In a gripper, two 2 mm side plates stand 31 mm apart and form the frame of a finger module. This part ties them together where the tilting drive takes hold. Both plates have a pair of 2.4 mm holes there, 5 mm apart; take the middle of the pair as datum. Outside one plate, a bracket with a 2.5 mm floor shares the same two screws, and in the worst case it loads them with 250 N together, sideways. The other plate's screw heads must lie flush. Other parts leave 5.5 mm on the body's side of the datum, 6.5 mm on the finger's side and 4.5 mm above and below. The yearly number is ten.

A plain block is enough here: 31 mm long, to set the plates' distance, and 10.6 x 7 mm in section with 2.5 mm corner radii. It is powder printed in PA12, which takes thread-forming screws directly and needs no inserts.

Each end has two 1.7 mm pilot holes, 8 mm deep, for 2.2 mm screws. On the bracket's side a 9.5 mm screw passes 4.5 mm of bracket and plate and holds in 5 mm of nylon, the last 1.8 mm of it with its point. The bracket pushes on each screw with 125 N, 3.25 mm outside the bar. The nylon cannot take that alone: the pressure at the hole's mouth would be 125 / (2.2 x 3.2) x (4 + 6 x 3.25 / 3.2), some 180 MPa, against some 42 MPa that the nylon takes for a short time. But after 0.1 mm of play the screw rests on the outer edge of the plate's hole, and the plate takes the load. The nylon then only keeps the screw from tipping, with 125 x 1.25 / (2 + 1.6) = 43 N, or 43 / (2.2 x 3.2) = 6 MPa.

The section leaves 1.95 mm of wall outside each hole, 3.3 mm between them and 2.65 mm above and below, so that the screws do not split it.

The model, in OpenSCAD:

```openscad
// Cross bar. It lies along y, with y = 0 midway between the plates; x points from the body to the finger, z up.
//
// The datum, the middle of the pair of screws, is at x = 22.1, z = -97.

$fn = 96;

PILOT_D = 1.7;
FRAME_Y = 15.5;
BAR_SCREWS = [[19.6, -97], [24.6, -97]];
BAR_W = 10.6;
BAR_H = 7;
BAR_R = 2.5;
eps = 0.01;

module rounded_rectangle(w, h, r) {
    offset(r = r)
        square([w - 2 * r, h - 2 * r], center = true);
}

// A hole along z, from z = 0 up to its depth.
module hole(d, depth) {
    translate([0, 0, -eps])
        cylinder(d = d, h = depth + eps);
}

difference() {
    translate([(BAR_SCREWS[0][0] + BAR_SCREWS[1][0]) / 2, 0, BAR_SCREWS[0][1]])
        rotate([90, 0, 0])
            linear_extrude(height = 2 * FRAME_Y, center = true)
                rounded_rectangle(BAR_W, BAR_H, BAR_R);

    for (way = [1, -1], p = BAR_SCREWS)
        translate([p[0], way * FRAME_Y, p[1]])
            rotate([way * 90, 0, 0])
                hole(PILOT_D, 8);
}
```
